Oil block for one swinging hydraulic leg, 30 a year. Datum: the cylinder's axis and mid-length.

The cylinder offers a flat 74 mm from its axis, 542 long and 119 wide, broken by a waist over its middle 176 mm. On its centre line are the 18 mm chamber ports at ±160. Bearing-feed ports of 8 mm lie 26 mm inward at ±212, and drains of 8 mm lie 26 mm outward at ±245. M10 threads sit at ±48 across, ±140 and ±245 along.

The block carries a servo valve (ISO 10372 size 06, ports on a 50.8 mm circle) on its outer side and two DN 25 hose flanges to ISO 6162-1 on its inner side. It also needs places for two M18 accumulators, a pressure transducer across both chambers, an M27 relief cartridge between them, a needle valve for the bearing oil and an M18 drain.

Pressure is 210 bar, flow 190 L/min. Weight on the leg costs bandwidth.

Everything bolts to flat faces, so a milled block with straight deep-drilled galleries fits. At 140 x 120 x 530 mm it weighs 25 kg in 7075 before drilling; steel would make it 70 kg on a swinging leg.

The two chamber galleries lie 130.6 and 181.4 mm from the leg's axis, directly under the valve's two service ports, 50.8 mm apart. The inner one serves the lower chamber and stops just past mid-length. That lets the upper chamber's port pass beyond it to the outer gallery.

Pressure and return share one line, 26 mm toward the hose side: pressure above the valve, return below. Bearing oil and drain run nearest the cylinder. The galleries are 20.5 mm in bore, so 190 L/min flows at 9.6 m/s, and screw plugs close their ends.

Eight M10 screws go through from the far face, with their heads sunk 15 mm. The O-ring seats lie in this block, which leaves the cylinder's flat plain. Edges are broken 0.4 mm.

The model, in CadQuery:

```python
"""Left manifold."""

import math
import cadquery as cq

LEAD = 0.5
BREAK = 0.4
FLAT_X = 74
PORT_AT = 160
FEED_AT = 212
DRAIN_AT = 245
PORT_D = 18
FEED_D = 8
MANIFOLD_L, MANIFOLD_W, MANIFOLD_X = 530, 120, 214
VALVE_X = 156
HOSE_AT = 72
PORT_CIRCLE = 50.8
VALVE_BOLTS = (92.1, 60.3)
VALVE_PIN = (19, 28.6)
HOSE_BOLTS = (26.2, 52.4)
HOSE_BORE = 25
GALLERY_Y, GALLERY_M = 26, 22
MOUNT_Y, MOUNT_AT = 48, (-245, -140, 140, 245)
DAMPER_AT, DRAIN_PORT, TRIM_AT, TRANSDUCER_AT, TIE_AT = (116, -116), -165, 205, -205, 250
TRIM_STEP, TRIM_NOSE = 72, 9  # the trim valve's nose seals in a reamed bore beyond the pressure gallery
DRAIN_PLUG_AT, CROSS_RELIEF_Y, CROSS_RELIEF_AT = 65, 3, -228
FEED_X = 94
TRANSDUCER_BOLTS = (24, 48)
CAVITY_STEP = 44
CAVITY_END = 64
CAVITY_NOSE = 23
COARSE = {3: 0.5, 4: 0.7, 5: 0.8, 6: 1, 8: 1.25, 10: 1.5, 12: 1.75, 16: 2, 20: 2.5, 24: 3}
CLEARANCE = {4: 4.5, 6: 6.6, 8: 9, 10: 11, 12: 13.5, 16: 17.5, 20: 22}
COUNTERBORE = {10: 18, 12: 20, 16: 26, 20: 33}
PORTS = {14: (15.8, 2.4, 25), 18: (19.8, 2.4, 34), 27: (29.4, 3.1, 40), 33: (35.4, 3.1, 49), 42: (44.4, 3.1, 60)}  # ISO 6149-1: cone across and deep, spot face
PORT_CONE, PORT_SPOT = 15, 1
DRILL_POINT = 0.3  # of the diameter
CAVITY_LEAD = math.cos(math.radians(30))  # depth for each mm across of the cone that leads a nose seal into its reamed bore
X, Y, Z = cq.Vector(1, 0, 0), cq.Vector(0, 1, 0), cq.Vector(0, 0, 1)


def four(wide, long):
    return [(a * wide / 2, b * long / 2) for a in (-1, 1) for b in (-1, 1)]


def land(d, z0, z1, low=0):
    """A diameter from z0 to z1, chamfered at its low end; a bore's chamfer is negative."""
    start = [(d / 2 - low, z0), (d / 2, z0 + abs(low))] if low else [(d / 2, z0)]
    return start + [(d / 2, z1)]


def port_mouth(m):
    """Spot face, O-ring cone and chamfer of an ISO 6149-1 port, as (radius, depth)."""
    cone, deep, spot = PORTS[m]
    foot = cone / 2 - deep * math.tan(math.radians(PORT_CONE))
    return [*land(spot, 0, PORT_SPOT, -BREAK), (cone / 2, PORT_SPOT), (foot, PORT_SPOT + deep), (m / 2, PORT_SPOT + deep + foot - m / 2)]


def plain(at, along, d, depth, tap=0, tap_depth=0, spot_d=0, spot_depth=0, lead=0, coned=False, tip=DRILL_POINT):
    """A drilled hole; depth is that of the full diameter, and lead the chamfer of its mouth."""
    mouth, deep = tap or spot_d, tap_depth or spot_depth
    wall = land(mouth, 0, deep, -lead) + land(d, deep, depth) if mouth else land(d, 0, depth, -lead)
    if coned:
        wall = port_mouth(tap) + wall[1:]
    cutter = (
        cq.Workplane("XZ")
        .polyline([(0, 0), *wall, (0, depth + tip * d)])
        .close()
        .revolve(360, (0, 0, 0), (0, 1, 0))
    )
    return cutter.val().moved(cq.Plane(at, normal=along).location)


def tapped(at, along, m, length, pitch=None, depth=None, **more):
    pitch = pitch or COARSE[m]
    return plain(at, along, m - pitch, depth or length + 3 * pitch, tap=m, tap_depth=length, **more)


def port(at, along, m, length, pitch, depth, **more):
    return tapped(at, along, m, length, pitch, depth, coned=True, **more)


def cavity(at, along, m, length, pitch, depth):
    """The steps of a two-way cavity, whose nose leads on to this depth."""
    return [
        port(at, along, m, length, pitch, CAVITY_STEP, tip=CAVITY_LEAD),
        plain(at, along, CAVITY_NOSE, CAVITY_END),
        plain(at, along, 16, depth),
    ]


def sunk(at, along, m, depth, sink=None, **more):
    return plain(at, along, CLEARANCE[m], depth, spot_d=COUNTERBORE[m], spot_depth=sink or m + 1, **more)


OIL_WAYS = [(y, s * z, d, ring) for y, z, d, ring in ((0, PORT_AT, PORT_D, 25), (-GALLERY_Y, FEED_AT, FEED_D, 14), (GALLERY_Y, DRAIN_AT, FEED_D, 14)) for s in (-1, 1)]
MOUNTS = [(s * MOUNT_Y, z) for z in MOUNT_AT for s in (-1, 1)]


def manifold_holes(hand):
    """The drillings by their use."""
    out, side, end, off = Y * hand, hand * MANIFOLD_W / 2, MANIFOLD_L / 2, hand * GALLERY_Y
    near, far, half = VALVE_X - PORT_CIRCLE / 2, VALVE_X + PORT_CIRCLE / 2, MANIFOLD_W / 2
    galleries = [(VALVE_X, -off, s, end - 18) for s in (1, -1)]  # pressure above, return below
    galleries += [(near, 0, -1, end + 6)]  # to the lower chamber
    galleries += [(x, y, s, end + 1) for x, y in ((far, 0), (FEED_X, -off), (FEED_X, off)) for s in (1, -1)]  # upper chamber, bearing oil, drain
    reach = [near - FLAT_X, far - FLAT_X] + 4 * [FEED_X - FLAT_X]
    tests = [(x, face, z, half) for x in (near, far) for face, z in ((1, PORT_AT), (-1, PORT_AT), (-1, -PORT_AT))]
    tests += [(near, -1, 0, half), (FEED_X, 1, DRAIN_PLUG_AT, half - GALLERY_Y)]
    return {
        "galleries": [tapped((x, y, s * end), Z * -s, GALLERY_M, 15, 1.5, deep) for x, y, s, deep in galleries],
        "barrel ports": [plain((FLAT_X, hand * y, z), X, d, deep, spot_d=ring, spot_depth=2) for (y, z, d, ring), deep in zip(OIL_WAYS, reach)],
        "mounts": [sunk((MANIFOLD_X, y, z), -X, 10, MANIFOLD_X - FLAT_X, 15, lead=LEAD) for y, z in MOUNTS],
        "valve ports": [plain((VALVE_X, side, s * PORT_CIRCLE / 2), -out, 16, half + GALLERY_Y) for s in (1, -1)] + [plain((x, side, 0), -out, 16, half) for x in (near, far)],
        "valve bolts": [tapped((VALVE_X + x, side, z), -out, 10, 21) for x, z in four(*VALVE_BOLTS)],
        "valve pin": [plain((VALVE_X + hand * VALVE_PIN[0], side, VALVE_PIN[1]), -out, 8, 7)],
        "hose ports": [plain((VALVE_X, -side, s * HOSE_AT), out, HOSE_BORE, half - GALLERY_Y) for s in (1, -1)],
        "hose bolts": [tapped((VALVE_X + x, -side, s * HOSE_AT + z), out, 10, 19.5, depth=22) for s in (1, -1) for x, z in four(*HOSE_BOLTS)],
        "dampers": [port((VALVE_X, side, z), -out, 18, 16, 1.5, half + GALLERY_Y) for z in DAMPER_AT],
        "drain": [tapped((FEED_X, side, DRAIN_PORT), -out, 18, 15, 1.5, half - GALLERY_Y)],
        "taps": [plain((x, side, TRANSDUCER_AT), -out, 6, half, spot_d=14, spot_depth=2) for x in (near, far)],
        "transducer bolts": [tapped((VALVE_X + x, side, TRANSDUCER_AT + z), -out, 6, 12) for x, z in four(*TRANSDUCER_BOLTS)],
        "tests": [tapped((x, face * side, z), out * -face, 14, 15, 1.5, deep - 5) for x, face, z, deep in tests],
        "trim": [port((MANIFOLD_X, -off, TRIM_AT), -X, 14, 16, 1.5, TRIM_STEP)],
        "trim nose": [plain((MANIFOLD_X - TRIM_STEP, -off, TRIM_AT), -X, TRIM_NOSE, MANIFOLD_X - FEED_X - TRIM_STEP, lead=LEAD)],
        # The cross-port relief has its side in the upper chamber's gallery, and its nose leads to the lower chamber's.
        "relief": cavity((MANIFOLD_X, hand * CROSS_RELIEF_Y, CROSS_RELIEF_AT), -X, 27, 22, 2, MANIFOLD_X - near),
        "ties": [tapped((MANIFOLD_X, off, s * TIE_AT), -X, 5, 10) for s in (1, -1)],
    }


hand = 1

manifold = (
    cq.Workplane("XY", origin=((FLAT_X + MANIFOLD_X) / 2, 0, 0))
    .box(MANIFOLD_X - FLAT_X, MANIFOLD_W, MANIFOLD_L)
    .edges()
    .chamfer(BREAK)
)
for holes in manifold_holes(hand).values():
    for hole in holes:
        manifold = manifold.cut(hole)

result = manifold
```
